Each motor controller on a cargo drone sits in a metal case on top of the arm, in the air stream below the rotor, and this part closes that case and helps to cool it. The case is 102 × 60 mm with 5 mm corner radii and is 20 mm high; four M3 × 30 screws on a 74 × 52 mm pattern pass through lid and case and must still reach 7 mm into the brackets, which start 0.5 mm below. The controller handles 1.6 kW in hover and sheds a few per cent of that as heat, in rain and summer sun.

Heat is the reason for metal here. The case passes it up through its walls, and 6061-T6 spreads it over the lid.

Six fins, 4 mm high and 1.6 mm thick, run the full 102 mm. Their sides add 6 × 2 × 4 × 102 = 4900 mm² to a plain face of about 6100 mm², or 80 % more surface in the rotor's wash. The 7 mm pitch leaves 5.4 mm gaps that rain can run out of and a brush can clean.

The base is 2 mm thick. A 30 mm screw then has 30 − 2 − 20 − 0.5 = 7.5 mm left for the bracket. The fins stop 18.3 mm from the centre line, so the screw heads at 26 mm sit on flat metal and a key reaches them.

I mill the lid from flat bar: the fins are straight, open at both ends and quick to cut. It is then anodised black.

CAD program (OpenSCAD, mm):

```openscad
// Controller lid.

$fn = 96;

CORNERS = [[1, -1], [1, 1], [-1, 1], [-1, -1]];
CLEAR_3 = 3.4;  // M3 clearance hole
ESC_L = 102;
ESC_W = 60;
ESC_R = 5;
ESC_LID_T = 2;
ESC_FIN = 4;
ESC_FIN_T = 1.6;
ESC_SCREWS = [74, 52];

ESC_FINS = [for (k = [0:5]) 7 * k - 17.5];

eps = 0.01;

// The corners of a centred rectangle.
module grid(x, y) {
    for (c = CORNERS)
        translate([c[0] * x / 2, c[1] * y / 2])
            children();
}

module plate() {
    linear_extrude(ESC_LID_T)
        difference() {
            hull()
                grid(ESC_L - 2 * ESC_R, ESC_W - 2 * ESC_R)
                    circle(r = ESC_R);
            grid(ESC_SCREWS[0], ESC_SCREWS[1])
                circle(d = CLEAR_3);
        }
}

// The fins sink into the plate by eps.
module fins() {
    for (y = ESC_FINS)
        translate([-ESC_L / 2, y - ESC_FIN_T / 2, ESC_LID_T - eps])
            cube([ESC_L, ESC_FIN_T, ESC_FIN + eps]);
}

union() {
    plate();
    fins();
}
```
